The carriage joins a robot's arm to its lift. Datum: the foot of its front face, x forward, in mm.

- Behind, at x -19, are two rail blocks, 32 x 59, centred at y 0, z 30 and 115. Each has four M3 threads, 4 deep, on a 25 square.
- The arm, 9.5 thick and 108 high, butts on the front at y -22.5. Its threads are at z 12, 54 and 96, its dowel holes at z 30 and 72.
- The arm may push with 177 N, 457 in front.
- The lead nut, 10.2 across, enters from below at (-10, -50, 78), with screws 8 to either side in y. Thrust: 136 N.
- Buffers stop it at (-10, -66.5, 78) and (-10, 0, 145).
- It holds a cable bracket at x -9.5, y 28, z 112 and 126, a buffer at (0, -1, 32) and a cable tie at (0, 0, 126).
- 150 a year.

Rail blocks, arm and lead nut must stay true to each other, so I mill the carriage from one block of 6061-T6, 19 mm thick.

The body is 56 x 145 mm and covers both rail blocks. Their centres are 85 mm apart, so the arm's push, 177 N x 484 mm = 86 N m, reaches each as about 1 kN. The block screws sink 6.4 mm into the front. M3 x 16 then enters 3.4 mm of the 4 mm threads and does not bottom.

Three M4 screws from behind hold the arm, and two 4 mm dowels fix its place. Tipped by 81 N m, the arm loads the worst screw with 81,000 x 96 / (96² + 54² + 12²) = 630 N.

An ear 20 mm high reaches out to y -71. It carries the nut, and its end lands on the lower buffer. Across the nut's hole, with 177 N on that buffer, 177 N x 16.5 mm on 8.5 x 20² / 6 = 567 mm³ gives 5 MPa. Its inside corners are rounded 4.2 mm for the cutter.

CAD program (CadQuery, mm):

```python
"""Carriage."""

import cadquery as cq

SIDES = (-1, 1)

PLATE_T = 9.53
CLEAR = {2: 2.4, 2.5: 2.9, 3: 3.4, 4: 4.5, 5: 5.5, 6: 6.6, 8: 9}
CAP_HEAD = {2: 3.8, 2.5: 4.5, 3: 5.5, 4: 7, 5: 8.5, 6: 10, 8: 13}
PRESS = 0.02  # holes for m6 dowels are reamed so much under size
TIE_TAP = 7
SLOT_W = 60
CARRIAGE_H = 145
CARRIAGE_T = 19
BLOCK_H = 16
BLOCK_PITCH = 25
CARRIAGE_SINK = 6.4
SPINE_X = -CARRIAGE_T - BLOCK_H
MOUNT_EDGE = 25
MOUNT_W = 42
SCREW_X, SCREW_Y, EAR_Z = SPINE_X + MOUNT_EDGE, -50, 78
BRACKET_Z = 119
BEAM_Y = -PLATE_T / 2 - 13
NUT_D = 10.2
REACH_BUMPER = (-1, 32)
LIFT_BLOCKS = [(0, z) for z in (30, CARRIAGE_H - 30)]
NUT_SCREWS = [(s * 8, 0) for s in SIDES]
BEAM_SCREWS = [(z, BEAM_Y - PLATE_T / 2) for z in (12, 54, 96)]
BEAM_DOWELS = [(BEAM_Y - PLATE_T / 2, z) for z in (30, 72)]
CARRIAGE_TIES = [(0, 126)]
BRACKET_SCREWS = [(BRACKET_Z + s * 7, -CARRIAGE_T / 2) for s in SIDES]

front = cq.Workplane("YZ")
back = cq.Workplane("ZY", origin=(-CARRIAGE_T, 0, 0))
side = cq.Workplane("ZX", origin=(0, SLOT_W / 2 - 2, 0))
ear_bottom = cq.Workplane("YX", origin=(SCREW_X, SCREW_Y, EAR_Z))

block_holes = [
    (y + i * BLOCK_PITCH / 2, z + j * BLOCK_PITCH / 2)
    for y, z in LIFT_BLOCKS
    for i in SIDES
    for j in SIDES
]

ear_length = MOUNT_W / 2 - SCREW_Y
ear = cq.Workplane("XY", origin=(-CARRIAGE_T, -ear_length, EAR_Z)).box(
    CARRIAGE_T, ear_length, 20, centered=False
)

carriage = (
    cq.Workplane("XY", origin=(-CARRIAGE_T / 2, 0, 0))
    .box(CARRIAGE_T, SLOT_W - 4, CARRIAGE_H, centered=(True, True, False))
    .union(ear)
)

# inner corners between the ear and the plate
corner_y = -(SLOT_W - 4) / 2
carriage = (
    carriage.edges("|X")
    .edges(
        cq.selectors.BoxSelector(
            (-CARRIAGE_T, corner_y - 1, EAR_Z - 1), (0, corner_y + 1, EAR_Z + 21)
        )
    )
    .fillet(4.2)
)

carriage = (
    carriage.copyWorkplane(front)
    .pushPoints(block_holes)
    .cboreHole(CLEAR[3], CAP_HEAD[3] + 1, CARRIAGE_SINK)
    .copyWorkplane(back)
    .pushPoints(BEAM_SCREWS)
    .cboreHole(CLEAR[4], CAP_HEAD[4] + 1, 4.5)
    .copyWorkplane(front)
    .pushPoints([REACH_BUMPER])
    .hole(3, 10)
    .copyWorkplane(front)
    .pushPoints(CARRIAGE_TIES)
    .hole(3, TIE_TAP)
    .copyWorkplane(front)
    .pushPoints(BEAM_DOWELS)
    .hole(4 - PRESS)
    .copyWorkplane(side)
    .pushPoints(BRACKET_SCREWS)
    .hole(3, 9)
    .copyWorkplane(ear_bottom)
    .pushPoints([(0, 0)])
    .hole(NUT_D + 0.3)
    .copyWorkplane(ear_bottom)
    .pushPoints(NUT_SCREWS)
    .hole(3, 10)
)

result = carriage
```
